A plywood deck carries a rover's digging arm and rests on two square tubes. This part ties the deck to a tube's side; one goes on each side of each tube.

- Tube: 25.4 mm high, its top against the deck's underside. Another tube lies directly below it.
- Bolts across the tube: M4, 19 mm below the deck, 69 mm apart.
- Bolts down through the deck: M4, 19 mm out from the tube's side, at the same two stations.
- Lift when the bucket catches: up to 700 N at one deck bolt.
- Nuts and heads on both faces need room for a spanner or key.
- Eight a year, used outdoors.

Two faces at right angles, each with two bolts: that is a piece of angle bar. I saw 90 mm of 25 x 25 x 3 mm 6061-T6 and drill it in a jig. The 25 mm leg just fits the tube's height.

The thickness comes from the lift. 700 N acts 16 mm from the inner corner, and about 45 mm of length works with each bolt: 700 × 16 / (45 × 3² / 6) = 166 MPa, which this alloy stands. With 2 mm it would be about 400, and the leg would stay bent.

The 4.2 mm holes lie 19 mm from the heel in both legs and 34.5 mm each side of the middle. That far out, the nut on one leg and the head on the other keep clear of each other. The part is symmetrical, so one piece fits either side.

CAD program (CadQuery, mm):

```python
"""Deck angle. One lies on each side of a tube, under the deck.

Drawn upside down: the deck's underside is z = 0, z points down, and the tube's side is x = 0.
"""

import cadquery as cq

HOLE = 4.2
DECK_ANGLE, DECK_ANGLE_LENGTH, DECK_ANGLE_HOLE = (25, 3), 90, 19

DECK_BOLT_Y = (-457, -388)
DECK_ANGLE_Y = sum(DECK_BOLT_Y) / 2

size, wall = DECK_ANGLE
bolt_y = [y - DECK_ANGLE_Y for y in DECK_BOLT_Y]

# Along y, with its heel on the axis and its legs along x and z.
bar = (
    cq.Workplane("XZ")
    .polyline([(0, 0), (size, 0), (size, wall), (wall, wall), (wall, size), (0, size)])
    .close()
    .extrude(DECK_ANGLE_LENGTH / 2, both=True)
)

deck_holes = (
    cq.Workplane("XY")
    .pushPoints([(DECK_ANGLE_HOLE, y) for y in bolt_y])
    .circle(HOLE / 2)
    .extrude(wall)
)
tube_holes = (
    cq.Workplane("YZ")
    .pushPoints([(y, DECK_ANGLE_HOLE) for y in bolt_y])
    .circle(HOLE / 2)
    .extrude(wall)
)

result = bar.cut(deck_holes).cut(tube_holes)
```
